A satellite receiver stands on a short mast above a drone's plastic cover, away from the power wiring. The foot joins mast and cover.

Datum: the cover's outer face, on the mast's axis, z up.

- Cover: 4 mm thick under the foot, with a 6.6 mm hole. Inside is a flat pad 30 mm across.
- Below that pad, 8 mm of height is free above the cables.
- Mast: tube, 8 mm outside, its lower end at z = 8. It is not to be drilled.
- Load: about 55 g on the mast, centred near z = 110. Landings reach 2 g in any direction, and the motors shake it constantly.
- Weather: rain and salt air.
- Quantity: 40 a year.

The load is small: 0.055 x 9.81 x 2 = 1.1 N, or 0.12 N m at the cover. What matters is that neither joint works loose, and that a thin plastic cover isn't bent at one point.

The part is round throughout, so I turn it in one piece from 6061 and anodise it. A 30 mm flange, as wide as the pad inside, spreads the moment over the cover. It thins toward its rim.

The M6 stud is 10 mm long. The cover, a 1.6 mm washer and a 3.2 mm nut take 8.8 mm, so the nut is filled. It is a plain nut, which the motors would shake loose, so it is fitted with medium thread locker. Next to the flange the thread is relieved for 2 mm, which lets the flange seat flat.

The 14 mm neck rises to z = 25. Its 8.1 mm bore starts at z = 8 and holds the mast over 17 mm, about two diameters, with 0.05 mm all round for adhesive.

CAD program (CadQuery, mm):

```python
"""Mast foot."""

import cadquery as cq

BOND = 0.1
MAST_FOOT = (30, 3, 14, 25)
MAST_D = 8
MAST_SEAT = 8
MAST_STUD = 10

flange, flange_t, neck, height = MAST_FOOT
bore = (MAST_D + BOND) / 2

# On XZ it is the half section of a turned piece.
result = (
    cq.Workplane("XZ")
    .polyline([
        (0, -MAST_STUD),
        (2.3, -MAST_STUD),
        (3, 0.7 - MAST_STUD),
        (3, -2),
        (2.3, -2),
        (2.3, 0),
        (flange / 2, 0),
        (flange / 2, 1.5),
        (neck / 2 + 2, flange_t),
        (neck / 2, flange_t + 2),
        (neck / 2, height - 1.5),
        (neck / 2 - 1.5, height),
        (bore, height),
        (bore, MAST_SEAT),
        (0, MAST_SEAT),
    ])
    .close()
    .revolve(360, (0, 0, 0), (0, 1, 0))
)
```
